Four of these stand on the floor of a robot's outer arm and carry the plate on which a belt motor stands, with its pulley below. With 600 robots a year, that makes 2,400.

The arm's floor is the datum. It is aluminium, with M6 threads 10.6 mm long in holes 12.5 mm deep. The plate's underside must lie 33 mm above the floor. The plate is 4 mm thick and has slots 4.5 mm wide, because it slides by 3 mm each way to tension the belt. It is then clamped by M4 x 10 screws with 0.8 mm washers.

The belt pulls the plate sideways with about 300 N, shared by the four. On two of them, the tensioning screw presses against the side, 20 mm above the floor, toward the belt. All four should be alike. They are fitted from above with an open spanner.

Turning suits 2,400 round pieces a year, and free-cutting steel 11SMnPb30 makes that quick. The load allows it: while the belt is tensioned, 150 N on a 20 mm lever bends each of two posts with only about 18 MPa.

An M6 stud, 9 mm long, is turned in one piece with the body. Its 2 mm relief lets the shoulder seat flat on the floor, so the clamped shoulder takes the bending and the thin neck doesn't. The body is 33 mm high. In its top is an M4 thread, 9 mm long; the plate's screw reaches 5.2 mm into it.

Two flats, 10 mm across, take the spanner. They lie from 4 to 12 mm above the floor, well below the tensioning screw, which therefore always meets a round side, however the post ends up turned.

CAD program (build123d, mm):

```python
"""Roll post."""

import math
from typing import NamedTuple
from build123d import *

class Holes(NamedTuple):
    """A pattern of like holes that go into the face on a plane."""

    plane: Plane
    points: list
    d: float
    depth: float
    thread: float = 0  # length of thread; 0 is a plain hole
    through: bool = False
    sink: float = 0  # diameter of a 90 degree countersink


def top(z, x=0):
    return Plane((x, 0, z), x_dir=(1, 0, 0), z_dir=(0, 0, 1))


def both(value):
    return -value, value


def lean(height, angle):
    return height * math.tan(math.radians(angle))


PITCH = {2: 0.4, 3: 0.5, 4: 0.7, 5: 0.8, 6: 1, 8: 1.25, 10: 1.5, 32: 1.5}
DRILL_POINT = 140
LEAD_IN = 0.5
LIFT_DOWN = 85
OVERTRAVEL = 4
CHASSIS_Z = 273
TRAY_Z = 15
HOUSING_Z = 13
SHAFT_LENGTH = 320
TOOL_Z = 158
FLANGE_FLOOR = 6
COLLAR_HEIGHT = 8
BUFFER_THICK = 3
NUT_FLANGE_THICK = 6
NUT_NOSE_LENGTH = 10
SCREW_NUT_LENGTH = 40
HOOD_ROOF = 4
HOOD_GAP = 1
PULLEY_FACE = 14
PULLEY_RECESS = 4
LIFT_HUB = 4
PINION_HUB = 7
PINION_FLANGE = 1.5
PINION_GAP = 0.5
POST_D = 12
POST_FLATS = 10
POST_STUD = 6
POST_STUD_LENGTH = 9
POST_FLAT_Z, POST_FLAT_WIDTH, POST_NECK, POST_NECK_LENGTH = 8, 8, 4.6, 2
SHAFT_Z = TOOL_Z + FLANGE_FLOOR
COLLAR_Z = SHAFT_Z + SHAFT_LENGTH - COLLAR_HEIGHT
SPLINE_NOSE_Z = HOUSING_Z + NUT_FLANGE_THICK + NUT_NOSE_LENGTH
HOOD_Z = COLLAR_Z - BUFFER_THICK - LIFT_DOWN - OVERTRAVEL - CHASSIS_Z
SCREW_NOSE_Z = HOOD_Z - HOOD_ROOF - HOOD_GAP - SCREW_NUT_LENGTH
ROLL_TEETH_TOP = SPLINE_NOSE_Z + PULLEY_FACE - PULLEY_RECESS
LIFT_TEETH_TOP = SCREW_NOSE_Z + PULLEY_RECESS - LIFT_HUB
ROLL_POST, LIFT_POST = (z + PINION_FLANGE + PINION_HUB + PINION_GAP - TRAY_Z for z in (ROLL_TEETH_TOP, LIFT_TEETH_TOP))


def post_tap(height):
    return Holes(top(height), [(0, 0)], 4, 12, 9)


STANDING = (Align.CENTER, Align.CENTER, Align.MIN)


def turned(profile):
    """The solid that an (r, z) outline sweeps about z."""
    with BuildPart(mode=Mode.PRIVATE) as body:
        with BuildSketch(Plane.XZ):
            Polygon(*profile, align=None)
        revolve(axis=Axis.Z)
    return body.part


def disc(diameter, z0, z1, x=0, mode=Mode.ADD):
    with Locations((x, 0, min(z0, z1))):
        Cylinder(diameter / 2, abs(z1 - z0), align=STANDING, mode=mode)


def bore(diameter, z0, z1, x=0):
    disc(diameter, z0, z1, x, Mode.SUBTRACT)


def drill(*patterns):
    """Cuts hole patterns: threads at their major diameter, blind holes with the drill's point."""
    for holes in patterns:
        r = holes.d / 2
        core = r - PITCH[holes.d] / 2 if 0 < holes.thread < holes.depth else r
        profile = [(0, 0), (holes.sink / 2, 0), (r, r - holes.sink / 2)] if holes.sink else [(0, 0), (r, 0)]
        if core < r:
            profile += [(r, -holes.thread), (core, -holes.thread)]
        point = 0 if holes.through else lean(core, 90 - DRILL_POINT / 2)
        tool = turned(profile + [(core, -holes.depth), (0, -holes.depth - point)])
        with Locations(*places(holes)):
            add(tool, mode=Mode.SUBTRACT)


def places(holes, grip=0.0):
    """Where the screws of a pattern bear, with so much between head and tapped face."""
    return [holes.plane.location * Pos(x, y, grip) for x, y in holes.points]


def stepped(*steps):
    """The outside of stacked (diameter, z0, z1) steps, with both ends chamfered."""
    line = [point for d, z0, z1 in steps for point in ((d / 2, z0), (d / 2, z1))]
    (r0, z0), (r1, z1) = line[0], line[-1]
    return [(r0 - LEAD_IN, z0), (r0, z0 + LEAD_IN), *line[1:-1], (r1, z1 - LEAD_IN), (r1 - LEAD_IN, z1)]


def post_outside(height):
    return stepped((POST_STUD, -POST_STUD_LENGTH, 0), (POST_D, 0, height))


height = ROLL_POST

with BuildPart() as pillar:
    add(turned([(0, -POST_STUD_LENGTH), *post_outside(height), (0, height)]))
    bore(POST_D, -POST_NECK_LENGTH, 0)  # thread relief
    disc(POST_NECK, -POST_NECK_LENGTH, 0)
    with Locations(*[(0, y, POST_FLAT_Z) for y in both(POST_D / 2)]):
        Box(POST_D, POST_D - POST_FLATS, POST_FLAT_WIDTH, mode=Mode.SUBTRACT)
    drill(post_tap(height))

result = pillar.part
```
